A drone's landing leg must be fixed to the flat underside of its body. Datum: the point where the leg's axis meets that surface; x points outward.

- The leg is a 30 mm tube that leans 20° outward on its way down. Its upper end is 20 mm from the datum along its axis, and it is bedded in compound.
- An M4 bolt crosses the leg 42 mm from the datum, along y.
- M5 screws come down through the body at x = -7.5 and 11.5, y = ±9.5, and reach 9 mm below the surface.
- In the hardest landing the leg pushes up with 0.9 kN and sideways with 1.9 kN, and turns the part with about 150 N m.
- Legs get bent by hirers and must be replaceable.
- Mud, water and farm chemicals.
- 400 a year; one shape for all four corners.

The leg seat is round and only the top is slanted. So I turn the part from 40 mm 6061 bar, bore it, then mill the top at 20° in soft jaws.

The bore is 30.3 mm and holds 38 mm of leg. The 4.85 mm wall sees about 36 MPa at 150 N m. A 4.5 mm cross hole takes the bolt, so a bent leg can be changed once heat has loosened the compound.

Four M5 threads, 10.5 mm deep, go square into the slanted face. Their drill holes end over 4 mm above the leg's seat. The pattern sits 2 mm outward, which centres it on the leaning body at about half the thread's depth.

If the part tips on its edge, two screws 28.8 mm away hold 150 N m with 2.6 kN each, under half of what a stainless M5 bears. The shape is symmetrical fore and aft, so it fits every corner.

CAD program (FreeCAD, mm):

```python
"""Leg socket. The origin is the brief's datum, but z runs up the leg's axis, so the body's underside lies at a slant of 20 degrees."""

import FreeCAD as App
import Part
from FreeCAD import Vector

PITCH = {3: 0.5, 4: 0.7, 5: 0.8, 6: 1, 8: 1.25, 10: 1.5, 12: 1.75}
CLEAR = {3: 3.4, 4: 4.5, 5: 5.5, 6: 6.6, 8: 9}
BOND = 0.3  # play in a bonded tube seat: it takes drawn tube at the upper limit of EN 754-7
LEG_D = 30
LEG_LEAN = 20
SOCKET_D, SOCKET_L, SOCKET_ROOF, SOCKET_BOLT, SOCKET_TAP = 40, 58, 20, 42, 10.5
SOCKET_SCREWS = [(x, y) for x in (-7.5, 11.5) for y in (-9.5, 9.5)]
NORTH = Vector(0, 1, 0)


def bore(at, along, d, depth):
    return Part.makeCylinder(d / 2, depth, at, along)


def core_depth(m, depth):
    """How deep the tap drill goes under a blind thread."""
    return depth + 1.5 * PITCH[m] + 0.1


def tapped(at, along, m, depth):
    thread = bore(at, along, m, depth)
    core = bore(at, along, m - PITCH[m], core_depth(m, depth))
    return thread.fuse(core)


def turned(points):
    """The solid of a (radius, z) outline."""
    corners = [Vector(r, 0, z) for r, z in points]
    face = Part.Face(Part.makePolygon(corners + corners[:1]))
    return face.revolve(Vector(0, 0, 0), Vector(0, 0, 1), 360)


LEAD = 0.5
SOCKET_TOP = App.Placement(Vector(0, 0, 0), App.Rotation(Vector(0, 1, 0), LEG_LEAN))
R_LEG = (LEG_D + BOND) / 2
SOCKET_OUTLINE = [(0, -SOCKET_ROOF), (R_LEG, -SOCKET_ROOF), (R_LEG, LEAD - SOCKET_L), (R_LEG + LEAD, -SOCKET_L), (SOCKET_D / 2 - 1, -SOCKET_L), (SOCKET_D / 2, 1 - SOCKET_L), (SOCKET_D / 2, 8), (0, 8)]

blank = turned(SOCKET_OUTLINE)
above = Part.makeBox(2 * SOCKET_D, 2 * SOCKET_D, SOCKET_D, Vector(-SOCKET_D, -SOCKET_D, 0))
socket = blank.cut(above.transformed(SOCKET_TOP.toMatrix()))
down = SOCKET_TOP.Rotation.multVec(Vector(0, 0, -1))
for x, y in SOCKET_SCREWS:
    socket = socket.cut(tapped(SOCKET_TOP.multVec(Vector(x, y, 0)), down, 5, SOCKET_TAP))
socket = socket.cut(bore(Vector(0, -SOCKET_D, -SOCKET_BOLT), NORTH, CLEAR[4], 2 * SOCKET_D))

result = socket.removeSplitter()
Part.show(result)
```
